- Side wall of a guard round two V-belt drives on an engine's front. It joins a flat back plate, which carries it.
- Datum: crank axis, y to the far side, z up; depth is measured forward from the back plate.
- Crank pulley 206.6 across at (0, 0); pump pulley 136.6 at (275, −170). Both turn within the first 59 of depth.
- A charging alternator 144 across at (445, 165) swings inward by 20 when its belt is changed.
- Another guard closes the side from (384, 366) round to (438, −114).
- A fixed screen stands 71 in front of the back plate. The engine shakes on rubber mounts; the screen does not.
- ISO 13857: a slot up to 8 wide must be 20 from moving parts.
- 200 a year.

One strip can wrap both pulleys, so I cut it by laser from 2 mm DC01, roll it and fold it once. No press tool is needed. Rolled to an inside radius of 124 about the crank and 89 about the pump, it stays some 20 clear of each pulley, as the standard asks for the slot at its front edge.

The strip is 65 wide, which leaves 6 to the screen: the engine can move 6 forward before they touch, and 2 to the rear with the slot still within 8. A strip 63 wide would leave 8, at rest no wider than the slot allowed, but each movement to the rear would open it past 8, where the standard asks for 80 from moving parts, not 20. Past the crank pulley it runs straight to (312, 200), then folds upward to (382, 366), well clear of the charging alternator even when that is swung in. Its ends stop about 2 to 5 from the neighbouring guard's corners. It has no holes or flanges, because it is welded edge-on to the back plate and painted with it.

The model, in OpenSCAD:

```openscad
// Belt rim. x runs to the rear, and the back plate's front face lies at x = -494; y and z are measured from the crank axis.

$fn = 360;

BELT_GUARD_X = [-557, -492];
BELT_GUARD_T = 2;
BELT_RIM_LINE = [[434, -117], [298, -280, 89], [-373, 41, 124], [312, 200], [382, 366]];
BELT_BACK_X = BELT_GUARD_X[1] - BELT_GUARD_T;
BELT_RIM_X = BELT_GUARD_X[0] - 2;  // front edge, 6 from the screen: the slot stays within 8 when the engine moves 2 to the rear

function unit(v) = v / norm(v);

// The points of a tangent arc at a corner between its neighbours, or the corner itself without a radius.
function bend(previous, corner, following, radius) =
    radius == 0 ? [corner] :
    let (
        back = unit(previous - corner),
        on = unit(following - corner),
        half = acos(back * on) / 2,
        centre = corner + unit(back + on) * radius / sin(half),
        first = corner + back * radius / tan(half) - centre,
        start = atan2(first.y, first.x),
        sweep = sign(cross(-back, on)) * (180 - 2 * half),
        steps = ceil($fn * abs(sweep) / 360)
    )
    [for (i = [0:steps]) centre + radius * [cos(start + sweep * i / steps), sin(start + sweep * i / steps)]];

// A closed outline through corners [u, v, radius].
function outline(corners) =
    let (n = len(corners), points = [for (c = corners) [c.x, c.y]])
    [for (k = [0:n - 1])
        each bend(points[(k + n - 1) % n], points[k], points[(k + 1) % n], corners[k][2])];

// The section of sheet bent along the line; the metal lies to its left. The radius is the inside one.
module folded(line, thickness, radius) {
    n = len(line);
    points = [for (p = line) [p.x, p.y]];
    runs = [for (i = [0:n - 2]) unit(points[i + 1] - points[i])];
    sides = [for (i = [0:n - 1])
        let (
            before = runs[max(i - 1, 0)],
            after = runs[min(i, n - 2)],
            turn = cross(before, after),
            inside = len(line[i]) > 2 ? line[i][2] : radius,
            along = before + after,
            across = points[i] + [-along.y, along.x] * thickness / (1 + before * after),
            radii = abs(turn) < 1e-9 ? [0, 0]
                : turn > 0 ? [inside + thickness, inside]
                : [inside, inside + thickness]
        )
        [[points[i].x, points[i].y, radii[0]], [across.x, across.y, radii[1]]]];
    polygon(outline(concat(
        [for (s = sides) s[0]],
        [for (i = [n - 1:-1:0]) sides[i][1]]
    )));
}

module rim() {
    translate([BELT_RIM_X, 0, 0])
        rotate([90, 0, 90])
            linear_extrude(height = BELT_BACK_X - BELT_RIM_X)
                folded(BELT_RIM_LINE, BELT_GUARD_T, 6);
}

rim();
```
